Between a robot's sloping control console and the roof that it stands on, a gap has to be closed so that spilt drinks and disinfectant cannot reach the cable opening below. The console's rim is 3 mm thick and stands 2 mm above the roof on posts of its own, which take its weight and are screwed to the roof. Its outer outline is a symmetrical trapezoid, 504 mm wide in front, 547 mm wide at the back and 203 mm from front to back, with 7 mm corners. Inside it the cable opening spans 424 × 156 mm and begins 17 mm behind the rim's front edge. Along the last 70 mm of each side the rim reaches over the roof's rounded shoulder, and near the back corners the gap grows to 2.4 mm at the rim's outer edge. Every robot needs one, 200 a year.

The posts and their screws fix the gap at 2 mm, so the seal only has to fill it without lifting the console. I take closed-cell foam, which does not soak up what it stops, 3 mm thick as cut. The gap squeezes it by a third, enough to follow small waves in a formed plastic rim. Over the roof's shoulder, near the back corners, the squeeze falls to about a fifth at the rim's outer edge but stays near a third at its inner one, so the ring still closes there.

The ring follows the rim's outer outline, so no ledge collects dirt outside. It is 6 mm wide, twice the rim's thickness, and the spare 3 mm lie inside. Where the console sits a millimetre or two inwards, the rim so keeps its whole width on foam; on the opposite side it then overhangs, and at 2 mm off still has 1 mm on foam. In front that leaves about 11 mm of roof between the foam and the cable opening. It is cut flat in one piece, with no joint where water could creep in.

CAD program (OpenSCAD, mm):

```openscad
// Console seal. Foam, as cut, under the console's whole rim; it keeps spills out of the roof's opening.
// y runs backwards, and the front edge of rim and seal lies at y = 62.4; z = 0 is the roof.

$fn = 96;
eps = 0.01;

CONSOLE_W = 500;
CONSOLE_FRONT = 64;
CONSOLE_BACK = 250;
CONSOLE_LIP = 11;
CONSOLE_SLOPE = 23;
CONSOLE_FLARE = 15;
SEAL_T = 3;
SEAL_GAP = 2;
CONSOLE_SEAL_W = 6;
CORNER_R = 7;

function desk_height(y) = CONSOLE_LIP + (y - CONSOLE_FRONT) * tan(CONSOLE_SLOPE);

half = [
    for (edge = [[CONSOLE_FRONT, -1], [CONSOLE_BACK, 1]])
        let (
            y = edge[0],
            lean = edge[1],
            foot = y + lean * (desk_height(y) - SEAL_GAP) * tan(10)
        )
        [CONSOLE_W / 2 + (desk_height(foot) - SEAL_GAP) * cos(CONSOLE_SLOPE) * tan(CONSOLE_FLARE), foot]
];

module outline() {
    offset(r = CORNER_R)
        offset(delta = -CORNER_R)
            polygon(concat(half, [for (i = [1, 0]) [-half[i][0], half[i][1]]]));
}

module seal() {
    difference() {
        linear_extrude(height = SEAL_T)
            outline();
        translate([0, 0, -eps])
            linear_extrude(height = SEAL_T + 2 * eps)
                offset(delta = -CONSOLE_SEAL_W)
                    outline();
    }
}

seal();
```
